When no support rod is fitted, this plug closes the rod's threaded hole in the base of a lab stirrer. The hole is M10 x 1.5, blind, with 12 mm of full thread below a flat face. The stirrer's housing starts 9.8 mm from the hole's axis and 1 mm above that face. People turn the plug by hand, sometimes in gloves, and water, ethanol and detergent reach it. 10,000 are needed a year.

Polypropylene withstands water, ethanol and detergent, and moulding forms the thread and the grip in one shot.

The shank is 9 mm long, so it ends 3 mm short of the full thread and the head always seats first. The head is 13.5 mm across, which leaves about 3 mm to the housing for fingertips, and 4 mm high. Twenty-four shallow grooves round it give grip. Its lowest 0.8 mm is stepped in, so the grooves end above the seat.

A 6 mm bore from below cores out shank and head. It leaves 2 mm at the top and thins the walls, so the head sinks less as it cools.

CAD program (build123d, mm):

```python
"""Rod plug. Origin under the head; M10 x 1.5 shank."""

from build123d import *

UP = (Align.CENTER, Align.CENTER, Align.MIN)
CUT = Mode.SUBTRACT
ROD_THREAD = 10
PLUG_D, PLUG_H, PLUG_WASHER, PLUG_L, PLUG_RIBS = 13.5, 4, 0.8, 9, 24


def rod(d, z0, z1, mode=Mode.ADD):
    """A cylinder on the current locations, from z0 to z1."""
    with Locations((0, 0, z0)):
        Cylinder(d / 2, z1 - z0, align=UP, mode=mode)


def post(d0, d1, z0, z1, mode=Mode.ADD):
    """The same with draft: d0 at z0, d1 at z1."""
    with Locations((0, 0, z0)):
        Cone(d0 / 2, d1 / 2, z1 - z0, align=UP, mode=mode)


with BuildPart() as plug:
    with BuildSketch(Plane.XY.offset(PLUG_WASHER)):
        Circle(PLUG_D / 2)
        with PolarLocations(PLUG_D / 2 + 0.25, PLUG_RIBS):
            Circle(0.6, mode=CUT)
    extrude(amount=PLUG_H - PLUG_WASHER, taper=1)
    post(PLUG_D - 1.2, PLUG_D - 1, 0, PLUG_WASHER)
    rod(ROD_THREAD, -PLUG_L, 0)
    post(6.4, 6, -PLUG_L, PLUG_H - 2, CUT)
    fillet(plug.edges(Select.LAST).sort_by(Axis.Z)[-1], 1)

result = plug.part
```
